Two charging leads, each 11 mm thick, drop from a truck's electrics to its charging contacts. They need a hold just under the battery tray, so that they stay clear of the steering below.

Datum is the lower front edge of the tray, midway between the leads. The tray is 8 mm steel and may be drilled and tapped. The leads hang 20 apart and 20 behind the front edge, and should be held 102 below the tray. Bought cleats grip them: each is 12 high, fixed by one M4 screw 12 to the side of its lead, and holds the lead 16 off its mounting face. An upright plate stands 5 ahead of the tray's edge and reaches 22 below its underside.

Only the leads' weight and some shaking load it. It is fitted to the tray on the bench. One per truck, 120 a year.

A folded angle is enough: one flange under the tray, one hanging down. It is laser cut from 4 mm S235, bent once with an inside radius of 4, and zinc plated.

The hanging flange is flush with the tray's front edge, so it keeps the 5 mm to the upright plate. Its back face is then 4 behind the edge, and the cleats' 16 brings the leads to 20. The cleats' screws sit outside the leads, 44 apart, which sets the width at 56. The flange ends 10 below the screws, enough to back the whole cleat.

The M4 threads are cut straight into the sheet; 4 mm gives more than five turns, plenty for a cable. The upper flange is 36 deep and has two 6.6 holes, 32 apart, for M6 screws into the tray from below. Two screws keep the bracket from turning.

CAD program (CadQuery, mm):

```python
"""Cable bracket."""

import cadquery as cq

SIDES = (-1, 1)
SHELF_Z = 880
SHELF_T = 8
TRAY_FRONT = -540
CLEAT_SCREW = 12
BRACKET_T = 4
BRACKET_FLANGE = 36
DOCK_BRACKET_W = 56
DOCK_LEADS_Y = (-122, -142)
DOCK_CLEAT_Z = 770
CLEARANCE = {3: 3.4, 4: 4.5, 5: 5.5, 6: 6.6, 8: 9, 10: 11, 12: 13.5, 16: 17.5}

TRAY_Z = SHELF_Z - SHELF_T
DOCK_BRACKET_Y = sum(DOCK_LEADS_Y) / 2
DOCK_BRACKET_SCREWS = [(TRAY_FRONT + BRACKET_FLANGE - 12, DOCK_BRACKET_Y + s * 16) for s in SIDES]
DOCK_CLEATS = [(y + s * CLEAT_SCREW, DOCK_CLEAT_Z) for y, s in zip(DOCK_LEADS_Y, (1, -1))]


def make_cable_bracket():
    """Hangs under the battery tray and holds the two charging leads. Drawn where it sits in the truck: the brief's datum is at (-540, -132, 872), with x to the rear and z up"""
    rear, bottom = TRAY_FRONT + BRACKET_FLANGE, DOCK_CLEAT_Z - 10
    inner_x, inner_z = TRAY_FRONT + BRACKET_T, TRAY_Z - BRACKET_T
    return (
        cq.Workplane("XZ", origin=(0, DOCK_BRACKET_Y, 0))
        .polyline([
            (rear, TRAY_Z),
            (TRAY_FRONT, TRAY_Z),
            (TRAY_FRONT, bottom),
            (inner_x, bottom),
            (inner_x, inner_z),
            (rear, inner_z),
        ])
        .close()
        .extrude(DOCK_BRACKET_W / 2, both=True)
        # the bend
        .edges("<X and >Z")
        .fillet(2 * BRACKET_T)
        .edges(cq.selectors.NearestToPointSelector((inner_x, DOCK_BRACKET_Y, inner_z)))
        .fillet(BRACKET_T)
        # screws up into the tray
        .copyWorkplane(cq.Workplane("XY", origin=(0, 0, TRAY_Z)))
        .pushPoints(DOCK_BRACKET_SCREWS)
        .hole(CLEARANCE[6], BRACKET_T)
        # cleat screws
        .copyWorkplane(cq.Workplane("YZ", origin=(inner_x, 0, 0)))
        .pushPoints(DOCK_CLEATS)
        .hole(4, BRACKET_T)
    )


result = make_cable_bracket()
```
